- Supports a flat cable that loops from a circuit board on a robot's head to a slide beside it. The slide moves 120 mm up and down, so the loop's fold wanders 60 mm: its top lies from about 53 to 113 mm above the head's face. The loop is about 23 mm across.
- Datum: the first of two M3 threads in the head's level top face; the second is 23 mm toward the slide.
- Board: upright spacers, 14 mm long with 6 mm studs, screw into the same threads and carry it level. It reaches 29 mm toward the slide, and from 7 mm behind the datum to 22 mm in front.
- Cable: eight wires, 10 mm wide in all, its middle 18 mm in front of the datum. Its slide end is about 60 mm from the datum, but other parts of the slide come within 39 mm of the datum as they rise past the head's face. The cable must pass from the slide's side to its socket on the board's underside.
- Load: the cable, and an occasional knock.
- 300 wanted a year.

The cable needs a smooth upright face between board and slide, and the board's spacers already offer a fixing. So the guide is a sheet part clamped under those spacers. I take 3 mm 5052, laser-cut, bent, tumbled and anodised: stiff enough to stand alone against a knock, with edges that don't cut wires.

A foot with two 3.4 mm holes lies on the head. It turns up into a blade that reaches 103 mm above the head's face at its rear and about 101 mm where the cable runs, about level with the point where the highest fold leaves it (113 - 23 / 2 = 101.5 mm). The blade's inner face stands 4.5 mm clear of the board's edge, its outer face 2.5 mm clear of the slide.

Near the foot the blade is cut back up to 19 mm above the head. The 10 mm cable passes through there to the board, and a small hook hangs down at the front of the notch.

Along the rear edge a second bend makes a flange 14 mm wide over all, which stiffens the long blade.

The part in FreeCAD (millimetres):

```python
"""Cable guide. x points up, y toward the slide, z to the front; the brief's datum is at (5, 15, 2), in the head's top face."""

import FreeCAD as App
import Part
from FreeCAD import Vector

X, Y, Z = Vector(1, 0, 0), Vector(0, 1, 0), Vector(0, 0, 1)
CLEAR = {2: 2.4, 2.5: 2.9, 3: 3.4, 4: 4.5}  # ISO 273 medium

ARM_SCREW_Z = 2
ARM_T = 5
GUIDE_T = 3
STANDOFFS_Y = (15, 38)
GUIDE_Y, GUIDE_FOOT_Y, GUIDE_FOOT_Z, GUIDE_HEEL_Y, GUIDE_FLOOR_X, GUIDE_FLOOR_Z, GUIDE_FLOOR_W = 48.5, 10, (-5, 10), 32, (36, 108), -17, 14
GUIDE_BLADE = [(24, 10), (24, 30), (16, 30), (16, 36), (25, 36), (26, 32), (101, 29), (106, 24), (GUIDE_FLOOR_X[1], -8)]


def span(x, y, z):
    """A box between limits."""
    return Part.makeBox(x[1] - x[0], y[1] - y[0], z[1] - z[0], Vector(x[0], y[0], z[0]))


def rod(at, way, d, length):
    """A cylinder from a point along a direction."""
    return Part.makeCylinder(d / 2, length, at, way)


def outline(points, y):
    """A face from (x, z) points at height y."""
    corners = [Vector(px, y, pz) for px, pz in points]
    return Part.Face(Part.makePolygon(corners + corners[:1]))


def bend(centre, axis, first, length, r, t):
    """A quarter bend of sheet that starts at centre, runs along axis, and turns about it from the direction first."""
    inner, outer = centre + first * r, centre + first * (r + t)
    along = axis * length
    section = Part.Face(Part.makePolygon([inner, outer, outer + along, inner + along, inner]))
    return section.revolve(centre, axis, 90)


t = r = GUIDE_T
root, low, high = ARM_T + t + r, GUIDE_FLOOR_Z + t + r, GUIDE_FOOT_Z[1]

blade = outline([(root, low), (root, high), *GUIDE_BLADE, (GUIDE_FLOOR_X[1], low)], GUIDE_Y).extrude(Y * t)
guide = blade.multiFuse([
    bend(Vector(root, GUIDE_Y - r, low), Z, Y, high - low, r, t),
    span((ARM_T, ARM_T + t), (GUIDE_FOOT_Y, GUIDE_Y - r), GUIDE_FOOT_Z),
    span((ARM_T, ARM_T + t), (GUIDE_HEEL_Y, GUIDE_Y - r), (low, high)),
    bend(Vector(GUIDE_FLOOR_X[0], GUIDE_Y - r, low), X, -Z, GUIDE_FLOOR_X[1] - GUIDE_FLOOR_X[0], r, t),
    span(GUIDE_FLOOR_X, (GUIDE_Y + t - GUIDE_FLOOR_W, GUIDE_Y - r), (GUIDE_FLOOR_Z, GUIDE_FLOOR_Z + t)),
]).removeSplitter()
for y in STANDOFFS_Y:
    guide = guide.cut(rod(Vector(ARM_T, y, ARM_SCREW_Z), X, CLEAR[3], t))

result = guide
Part.show(result)
```
